This is the servo's middle housing, between a top case and a floor cover. Datum: centre of the servo's base, z up, all shafts at y = 0.

- Joints: z 2 and 22, upper outline 39.9 x 19.9. Four 2 mm screws pass on 35 x 15. A rubber ring, 0.6 thick, seals each joint from a groove in the neighbour.
- Motor: 17 across, front face at z 20, x -9.55; nose 4.6 across, two M1.6 screws at y ±5.5. Pinion 4.14 across, to z 23.5; its wheel, 14.2 across, at x -1, z 22.3 to 23.3.
- Gear pins, 2 mm: at x -1 in a bush 3.6 x 1.7 from z 20.5; at x -10, held from z 24.6 to 27.6 (55 N), inside a turning bell of 7.2 bore. The upper ends of both stand in the top case.
- Bearing: bore 6, x 10, z 23.8 to 26.8, 190 N. Sensor (a potentiometer): 3 mm shaft through it, body 10 x 11 x 5.5 under z 20, bush 4 across and 3.5 high above; a 2 x 5 thread-forming screw at x 2.8 holds its ear, whose top is at z 15.3.
- Control board: 34.4 x 15.4 x 0.8, top at z 2.5.
- Lead: leaves at +x in a rubber grommet, its neck 6.0 wide and 4.2 high from z 2, to be squeezed by 0.4.

Splash, 1 m drops, 20,000 a year.

Many seats must hold their places to each other, so one moulding in PBT-GF30 carries them all. Motor and sensor hang under a deck 1.2 thick.

The bearing runs on a hollow boss, 5.98 across, with the sensor shaft inside. At its shoulder 190 N on a 1.5 mm arm gives 285 / 18.7 = 15 MPa. Five ribs lead that load into the walls; the sixth direction stays free for the wheel at x = -1.

The outer pin stands almost over the motor pinion, so its seat is a hood, 6.6 across, which leaves about 0.3 to the bell. The hood is bored 4.65, tapering to 4.4, for the pinion and cut open toward the wheel so that they can mesh. The pin's 55 N over 2 x 3 mm is 9 MPa, which the plastic takes without a bush.

Below the deck a part-round cradle, 17.2 across, steadies the motor. A lip 1.0 high locates the top case, and a notch at +x takes the lead's grommet.

The part in FreeCAD (millimetres):

```python
"""Middle case."""

import math

import FreeCAD as App
import Part
from FreeCAD import Vector

LENGTH = 40.0
WIDTH = 20.0
CORNER_R = 1.3
DRAFT = 0.5
SHUT_OFF = 3.0
COVER_Z, SEAM_Z, SEAM_BREAK = 2.0, 22.0, 0.1
TAB_Z = 27.2


class Gear:
    def __init__(self, module, teeth, shift):
        self.pitch_r = module * teeth / 2
        self.tip_r = self.pitch_r + module * (1 + shift)


def mesh(module, pinion, wheel):
    return Gear(module, pinion, SHIFT), Gear(module, wheel, -SHIFT)


SHIFT = 0.4
MOTOR_PINION, WHEEL_1 = mesh(0.3, 11, 46)  # the finest hob is module 0.3
PINION_2, WHEEL_3 = mesh(0.4, 10, 35)
PINION_3, OUTPUT_WHEEL = mesh(0.5, 11, 33)
OUTPUT_X = 10.0
CENTRE_X = OUTPUT_X - OUTPUT_WHEEL.pitch_r - PINION_3.pitch_r
OUTER_X = CENTRE_X - WHEEL_3.pitch_r - PINION_2.pitch_r
MOTOR_X = CENTRE_X - WHEEL_1.pitch_r - MOTOR_PINION.pitch_r
FACE_1 = 1.0
FACE_2 = 1.3
FACE_4 = 3.5
GEAR_1_Z, PASSING, END_PLAY = 22.3, 0.6, 0.1  # gears that overlap in plan lie PASSING apart, twice what their end play can take up
GEAR_2_Z = GEAR_1_Z + FACE_1 + PASSING
OUTPUT_Z = GEAR_2_Z + FACE_2 + PASSING
BELL_TOP_Z = OUTPUT_Z + FACE_4
BELL_T = 1.6
PINION_2_Z = BELL_TOP_Z - BELL_T
PIN_BORE = 2.0
BREAK = 0.1
OUTER_PIN_L = 9.0
OUTER_PIN_Z = 24.6
BUSH_D, BUSH_L, BUSH_BOSS_D, BUSH_PROUD = 3.6, 1.7, 5.8, 0.2
DECK_BUSH_Z = GEAR_1_Z - END_PLAY - BUSH_L
BEARING_BORE = 6.0
LOWER_BEARING_W = 3.0
BOSS_SEAT_D = BEARING_BORE - 0.02
SKIRT_L = 2.0
LOWER_BEARING_Z = OUTPUT_Z - SKIRT_L
HUB_D = 7.0
GEAR_ROOM, MOTOR_ROOM = (37.7, 17.7, 22.4), (37.4, 17.4, 22.1)
ROOM_R = 1.4
WEB_T = 1.2
LEAD_IN = 0.3
DECK_Z = 20.0
DECK_T = 1.2
LIP_T = 0.8
LIP_H = 1.0
LIP_PLAY = 0.05
INSIDE_R = 0.4
HOOD_D, HOOD_BORE, HOOD_CEILING_Z, HOOD_Z, COLLAR_D, GEAR_CLEAR = 6.6, 4.65, 23.8, 27.2, 3.6, 0.2
POT_BOSS_Z = LOWER_BEARING_Z + LOWER_BEARING_W
DECK_RIBS, DECK_RIB_T, DECK_RIB_Z, DECK_RIB_R = (-120, -60, 0, 60, 120), 1.1, 23.3, 8.0
CRADLE_Z, CRADLE_T, CRADLE_PLAY = 11.0, 1.0, 0.1
LEDGE_X, LEDGE_Y, LEDGE_W, CRADLE_X = 10.0, 7.0, 2.0, MOTOR_X + 3.0
POT_SEAT_D, POT_SEAT_H, POT_WAY_D, POT_WEB_L, MOTOR_SCREW_CLEAR = 4.15, 3.7, 3.5, 3.2, 1.9
SCREW_X = 35.0
SCREW_Y = 15.0
SCREW_PILOT = 1.7
SCREW_CLEAR = 2.2
POT_PILOT_L = 4.9
MOTOR_D = 17.0
MOTOR_L = 17.0
MOTOR_SCREW_Y = 5.5
POT_H = 5.5
POT_EAR_X = -7.2
POT_EAR_D = 4.0
POT_EAR_T = 0.8
SPACER_T = 0.5
BOARD_TOP_Z = DECK_Z - MOTOR_L - SPACER_T
NOTCH_W = 5.8
NOTCH_H = 3.8


def lean(height, angle=DRAFT):
    return height * math.tan(math.radians(angle))


def rounded(points, radius):
    """A closed wire through the points, with its corners rounded."""
    arcs = []
    for i, p in enumerate(points):
        u = (points[i - 1] - p).normalize()
        v = (points[(i + 1) % len(points)] - p).normalize()
        half = u.getAngle(v) / 2
        middle = (u + v).normalize()
        run = radius / math.tan(half)
        arcs.append((p + u * run, p + middle * (radius / math.sin(half) - radius), p + v * run))
    edges = []
    for i, arc in enumerate(arcs):
        edges.append(Part.Arc(*arc).toShape())
        edges.append(Part.LineSegment(arc[2], arcs[(i + 1) % len(arcs)][0]).toShape())
    return Part.Wire(edges)


def case_outline(z):
    """The case's outside at height z; it is widest at TAB_Z, up on the top case."""
    inset = lean(abs(TAB_Z - z))
    x, y = LENGTH / 2 - inset, WIDTH / 2 - inset
    return rounded([Vector(x, -y, z), Vector(x, y, z), Vector(-x, y, z), Vector(-x, -y, z)], CORNER_R - inset)


def octagon(room, z, grow=0.0, radius=ROOM_R):
    """A room whose corners are cut off for the four case screws."""
    x, y, diagonal = room[0] / 2 + grow, room[1] / 2 + grow, room[2] + grow * math.sqrt(2)
    half = [(x, x - diagonal), (x, diagonal - x), (diagonal - y, y), (y - diagonal, y)]
    points = half + [(-a, -b) for a, b in half]
    return rounded([Vector(a, b, z) for a, b in points], radius + grow)


def loft(bottom, top):
    return Part.makeLoft([bottom, top], True, True)


def disc(d, z, height, x=0.0, y=0.0, taper=0.0):
    """A round boss or bore from z, up or down; a positive taper narrows it."""
    base, direction = Vector(x, y, z), Vector(0, 0, math.copysign(1, height))
    height = abs(height)
    if taper == 0:
        return Part.makeCylinder(d / 2, height, base, direction)
    return Part.makeCone(d / 2, d / 2 - lean(height, taper), height, base, direction)


def block(length, width, z, height, x=0.0, y=0.0, taper=0.0):
    """A rectangular block centred on x, y; a positive taper narrows it upward."""
    wires = []
    for level, inset in ((z, 0.0), (z + height, lean(height, taper))):
        a, b = length / 2 - inset, width / 2 - inset
        wires.append(Part.makePolygon([Vector(x + i * a, y + j * b, level)
                                       for i, j in ((-1, -1), (1, -1), (1, 1), (-1, 1), (-1, -1))]))
    return loft(*wires)


def section(*points):
    """A closed outline of (x, z) points, to revolve or to extrude across the case."""
    corners = [Vector(x, 0, z) for x, z in points]
    return Part.Face(Part.makePolygon(corners + corners[:1]))


def revolve_at_output(face):
    axis = Vector(OUTPUT_X, 0, 0)
    return face.translated(axis).revolve(axis, Vector(0, 0, 1), 360)


def hood_bore():
    """Room for the motor's nose and pinion; it opens toward gear 1."""
    bore = disc(HOOD_BORE, DECK_Z, DECK_T, MOTOR_X)
    return bore.fuse(disc(HOOD_BORE, DECK_Z + DECK_T, HOOD_CEILING_Z - DECK_Z - DECK_T, MOTOR_X, taper=SHUT_OFF))


def pot_bore():
    """Room for the potentiometer's bush and shaft."""
    bore = disc(POT_SEAT_D, DECK_Z, POT_SEAT_H, OUTPUT_X, taper=DRAFT)
    return bore.fuse(disc(POT_WAY_D, DECK_Z, POT_BOSS_Z - DECK_Z, OUTPUT_X, taper=DRAFT))


def screw_ways(end_z):
    """The screws' holes from the middle of the middle case to one of its ends."""
    middle = (COVER_Z + SEAM_Z) / 2
    return [disc(SCREW_CLEAR, middle, end_z - middle, x, y, taper=-DRAFT)
            for x in (-SCREW_X / 2, SCREW_X / 2) for y in (-SCREW_Y / 2, SCREW_Y / 2)]


def motor_room():
    """The hollow under the deck with the motor's cradle, the potentiometer's boss and the board's ledges."""
    ear_z, cradle_d = DECK_Z - POT_H + POT_EAR_T, MOTOR_D + 2 * CRADLE_PLAY
    cradle = disc(cradle_d + 2 * CRADLE_T + 4 * lean(DECK_Z - CRADLE_Z), DECK_Z, CRADLE_Z - DECK_Z, MOTOR_X, taper=DRAFT)
    cradle = cradle.cut(disc(cradle_d, DECK_Z, CRADLE_Z - DECK_Z, MOTOR_X, taper=-DRAFT))
    side = section((CRADLE_X, DECK_Z), (-LENGTH, DECK_Z), (-LENGTH, CRADLE_Z), (CRADLE_X + lean(DECK_Z - CRADLE_Z), CRADLE_Z))
    cradle = cradle.cut(side.translated(Vector(0, -WIDTH, 0)).extrude(Vector(0, 2 * WIDTH, 0)))

    room = loft(octagon(MOTOR_ROOM, COVER_Z), octagon(MOTOR_ROOM, DECK_Z, -lean(DECK_Z - COVER_Z)))
    room = room.makeFillet(INSIDE_R, [e for e in room.Edges if abs(e.CenterOfMass.z - DECK_Z) < 0.01])
    room = room.cut(cradle)
    ear_x = OUTPUT_X + POT_EAR_X
    ear = disc(POT_EAR_D, ear_z, DECK_Z - ear_z, ear_x, taper=-DRAFT)
    ear = ear.fuse(block(POT_WEB_L, 2 * WEB_T, ear_z, DECK_Z - ear_z, ear_x - POT_WEB_L / 2, taper=-DRAFT)).removeSplitter()
    room = room.cut(ear)
    room = room.fuse(disc(SCREW_PILOT, ear_z, POT_PILOT_L, ear_x)).removeSplitter()
    for y in (-LEDGE_Y - LEDGE_W / 2, LEDGE_Y + LEDGE_W / 2):
        room = room.cut(block(LIP_T, LEDGE_W, BOARD_TOP_Z, DECK_Z - BOARD_TOP_Z, LEDGE_X, y, taper=-DRAFT))
    return room


def deck_ribs():
    """Five ribs lead the lower bearing's load from its boss into the walls."""
    deck_top, lip_top = DECK_Z + DECK_T, SEAM_Z + LIP_H - 2 * BREAK
    rib = block(WIDTH / 2, DECK_RIB_T, deck_top, DECK_RIB_Z - deck_top, WIDTH / 4, taper=2 * DRAFT)
    placed = []
    for angle in DECK_RIBS:
        place = App.Placement(Vector(OUTPUT_X, 0, 0), App.Rotation(Vector(0, 0, 1), angle))
        placed.append(rib.transformed(place.toMatrix()))
    ribs = placed[0].multiFuse(placed[1:]).removeSplitter()
    ribs = ribs.cut(revolve_at_output(section((HUB_D / 2 - LEAD_IN, DECK_RIB_Z), (DECK_RIB_R - LEAD_IN, lip_top),
                                              (WIDTH, lip_top), (WIDTH, DECK_RIB_Z))))
    return ribs.common(Part.Face(octagon(GEAR_ROOM, deck_top, -LIP_T / 2)).extrude(Vector(0, 0, DECK_RIB_Z - deck_top)))


deck_top, collar_z = DECK_Z + DECK_T, PINION_2_Z - END_PLAY
# the raised seat of the outer pin
hood = disc(HOOD_D, HOOD_Z, deck_top - HOOD_Z, OUTER_X, taper=-DRAFT)
hood = hood.fuse(disc(COLLAR_D, HOOD_Z, collar_z - HOOD_Z, OUTER_X, taper=SHUT_OFF))
hood = hood.cut(disc(2 * (WHEEL_1.tip_r + GEAR_CLEAR), GEAR_1_Z, collar_z - GEAR_1_Z, CENTRE_X, taper=-DRAFT))
hood = hood.cut(disc(2 * (WHEEL_1.tip_r + GEAR_CLEAR), GEAR_1_Z, deck_top - GEAR_1_Z, CENTRE_X, taper=DRAFT))

case = loft(case_outline(COVER_Z), case_outline(SEAM_Z))
case = case.makeChamfer(SEAM_BREAK, [e for e in case.Edges if abs(e.CenterOfMass.z - COVER_Z) < 0.01])
lip = loft(octagon(GEAR_ROOM, SEAM_Z, -LIP_PLAY), octagon(GEAR_ROOM, SEAM_Z + LIP_H, -LIP_PLAY - lean(LIP_H, SHUT_OFF)))  # locating lip
case = case.fuse(lip).removeSplitter()
case = case.cut(loft(octagon(GEAR_ROOM, deck_top, -LIP_PLAY - LIP_T - lean(SEAM_Z + LIP_H - deck_top)),
                     octagon(GEAR_ROOM, SEAM_Z + LIP_H, -LIP_PLAY - LIP_T)))
case = case.makeFillet(INSIDE_R, [e for e in case.Edges if abs(e.CenterOfMass.z - deck_top) < 0.01])
case = case.cut(motor_room())
case = case.fuse(hood).removeSplitter()
bush_top = DECK_BUSH_Z + BUSH_L - BUSH_PROUD
case = case.fuse(disc(BUSH_BOSS_D, bush_top, deck_top - bush_top, CENTRE_X, taper=-SHUT_OFF)).removeSplitter()
# the boss that carries the lower bearing and takes the potentiometer
r, shoulder, top = BOSS_SEAT_D / 2, LOWER_BEARING_Z, POT_BOSS_Z
boss = revolve_at_output(section((0, deck_top), (HUB_D / 2 + lean(shoulder - deck_top), deck_top), (HUB_D / 2, shoulder), (r, shoulder),
                                 (r, top - LEAD_IN), (r - LEAD_IN, top), (0, top)))
case = case.fuse(boss).removeSplitter()
case = case.fuse(deck_ribs()).removeSplitter()

bores = [pot_bore(), hood_bore()]
bores.append(disc(BUSH_D, DECK_BUSH_Z, BUSH_L, CENTRE_X))
bores.append(disc(PIN_BORE, OUTER_PIN_Z, OUTER_PIN_L, OUTER_X))
for y in (-MOTOR_SCREW_Y, MOTOR_SCREW_Y):
    bores.append(disc(MOTOR_SCREW_CLEAR, DECK_Z, DECK_T, MOTOR_X, y))
bores += screw_ways(SEAM_Z) + screw_ways(COVER_Z)
bores.append(block(NOTCH_H, NOTCH_W, COVER_Z, NOTCH_H, MOTOR_ROOM[0] / 2, taper=SHUT_OFF))  # notch for the grommet
for bore in bores:
    case = case.cut(bore)

result = case.removeSplitter()
Part.show(result)
```
